The exhaust port of a vacuum pump is larger than the thread of its silencer. This part connects them.

- Port, facing up in a cast iron cylinder: G1/2, threaded 15 mm deep. A fibre sealing ring, 21 × 26 × 1.5 mm, lies in a recess 1 mm deep. Round the recess is a spot face of 31 mm diameter, sunk 2 mm into the casting.
- Silencer, standing upright on top: plastic male G3/8 thread, 7.5 mm long, with a flat shoulder 19 mm across and an 11 mm air bore.
- Flow: 18 m³/h of dry air at up to 0.2 bar above the room. It must not be throttled here.
- Temperature: up to about 120 °C at the cylinder.
- Fitted with a spanner from above.
- Number needed: 4,000 a year.

Both threads share one axis and a spanner has to turn the part, so it is turned from hexagon bar. Brass C360 cuts clean threads and does not rust in the warm exhaust.

The hexagon is 25 mm across flats and 28.9 over its corners, which turns freely in the 31 mm spot face and still bears on nearly all of the sealing ring. Below it a G1/2 end, 12 mm long, stops 4.5 mm short of the end of the port's thread.

The hexagon is 14 mm high so that the silencer's thread stays inside it. The 15.25 mm tapping hole is 11.7 mm deep and ends above the shoulder. Carried down into the G1/2 end, it would leave only 1.6 mm of wall at the thread relief. With the 13 mm air bore there, the wall is 2.7 mm.

That bore is wider than the silencer's 11 mm, so the bush is not the narrow point. The G3/8 thread is 9.6 mm deep, so the silencer lands on its shoulder and not on the end of the thread.

The part in FreeCAD (millimetres):

```python
"""Reducing bush."""

import FreeCAD as App
import Part
from FreeCAD import Vector
import math

G12, G38 = (20.955, 1.814, 19), (16.662, 1.337, 15.25)  # ISO 228 G1/2 and G3/8
BUSH_HEX, BUSH_H, BUSH_THREAD, BUSH_BORE, BUSH_TAP = 25, 14, 12, 13, 9.6
BUSH_DRILL = 11.7


def turned(*profile):
    """A solid of revolution about z, from (radius, z) corners."""
    points = [Vector(r, 0, z) for r, z in profile]
    face = Part.Face(Part.makePolygon(points + points[:1]))
    return face.revolve(Vector(0, 0, 0), Vector(0, 0, 1), 360)


def drilled(d, depth):
    """The room of a blind hole below z = 0, with the drill's point."""
    return turned((0, 0), (0, -depth - 0.3 * d), (d / 2, -depth), (d / 2, 0))


def tapped(thread, depth, drill_depth=None):
    """The room of a blind tapped hole below z = 0, as a rule drilled three pitches deeper."""
    d, pitch, drill = thread
    room = drilled(drill, drill_depth or depth + 3 * pitch)
    return room.fuse(turned((0, 0), (0, -depth), (d / 2, -depth), (d / 2, 0))).removeSplitter()


def stud(thread, length):
    """A turned male thread below z = 0, with its relief and lead."""
    r, pitch = thread[0] / 2, thread[1]
    root = r - 0.7 * pitch
    return turned((0, 0), (0, -length), (root, -length), (r, 0.7 * pitch - length), (r, -relief(thread)), (root, -relief(thread)), (root, 0))


def relief(thread):
    return 3 if thread[1] > 1.3 else 2


def hexagon(flats, height):
    radius = flats / math.sqrt(3)
    corners = [Vector(radius * math.cos(math.radians(a)), radius * math.sin(math.radians(a)), 0) for a in range(0, 360, 60)]
    prism = Part.Face(Part.makePolygon(corners + corners[:1])).extrude(Vector(0, 0, height))
    return prism.common(Part.makeCone(flats * 0.48 + height * math.sqrt(3), flats * 0.48, height))


bush = hexagon(BUSH_HEX, BUSH_H).fuse(stud(G12, BUSH_THREAD)).removeSplitter()
bush = bush.cut(tapped(G38, BUSH_TAP, BUSH_DRILL).translated(Vector(0, 0, BUSH_H)))  # ISO 228 G3/8
bush = bush.cut(Part.makeCylinder(BUSH_BORE / 2, BUSH_H + BUSH_THREAD + 2, Vector(0, 0, -BUSH_THREAD - 1)))

result = bush.removeSplitter()
Part.show(result)
```
